A floor-standing woodworking machine rests on two rails, one along each side, and we need 20 a year. Measured along the rail from the middle of the 60 mm wide cross beam that lies on top, castor plates 100 mm long sit underneath at -300 and +388, each with M6 screws 40 mm either side of its middle. Sloping 30 × 30 braces stand on top at -409 and +374, each covering 38 mm of the rail, and are tied by side plates that reach out to -448 and +413 and need M6 fixings on the rail's outer face. The beam's end plate needs two more there at ±15. Half of a 140 kg machine with a 15 kg board on it, 760 N, can come down at the beam. The room is a dusty indoor workshop, and the customer wants to bolt accessories along the rail later.

Fixings are needed on the underside and the outer face, and more will come at places nobody knows yet. A 30 × 30 slotted profile in 6063 takes M6 slot nuts on all four faces, so the rail is only sawn to length and needs no hole at all.

Taking the whole 760 N at the beam, between castors 688 mm apart, the moment is 760 × 300 × 388 / 688 = 129,000 N mm. The section modulus is about 2,000 mm³, so the stress is 64 MPa, well under the yield of 6063-T6. The rail alone would sag some 2.4 mm. The braces carry part of the load to their feet, one near a castor and one beyond the other, so the real figure is lower.

The length is 980 mm, from -455 to +525. The front end stands 7 mm past the brace's side plate.

CAD program (CadQuery, mm):

```python
"""Base rail. It runs along z from its front end at z = 0; the middle of the cross beam is at z = 455."""

import cadquery as cq

TAP_DRILL = {3: 2.5, 4: 3.3, 5: 4.2, 6: 5, 8: 6.8, 10: 8.5}
CELL = 30
SLOT = [(4.1, 15), (4.1, 12.9), (8.25, 12.9), (8.25, 9.8), (4.45, 6)]  # half a slot, from the cell's middle
CORNER_VOID = (9.9, 13.3)
PROFILE_R = 2
RAIL_L = 980

# T-slot profile: a slot in each outer face, and a core for M8
rail = cq.Workplane("XY").rect(CELL, CELL).extrude(RAIL_L).edges("|Z").fillet(PROFILE_R)

slot = (
    cq.Workplane("XY")
    .polyline(SLOT + [(-u, v) for u, v in SLOT[::-1]])
    .close()
    .extrude(RAIL_L)
)
for k in range(4):
    rail = rail.cut(slot.rotate((0, 0, 0), (0, 0, 1), 90 * k))

void_pitch = CORNER_VOID[0] + CORNER_VOID[1]
void_size = CORNER_VOID[1] - CORNER_VOID[0]
corner_voids = (
    cq.Workplane("XY")
    .rarray(void_pitch, void_pitch, 2, 2)
    .rect(void_size, void_size)
    .extrude(RAIL_L)
)
core = cq.Workplane("XY").circle(TAP_DRILL[8] / 2).extrude(RAIL_L)

result = rail.cut(corner_voids).cut(core)
```
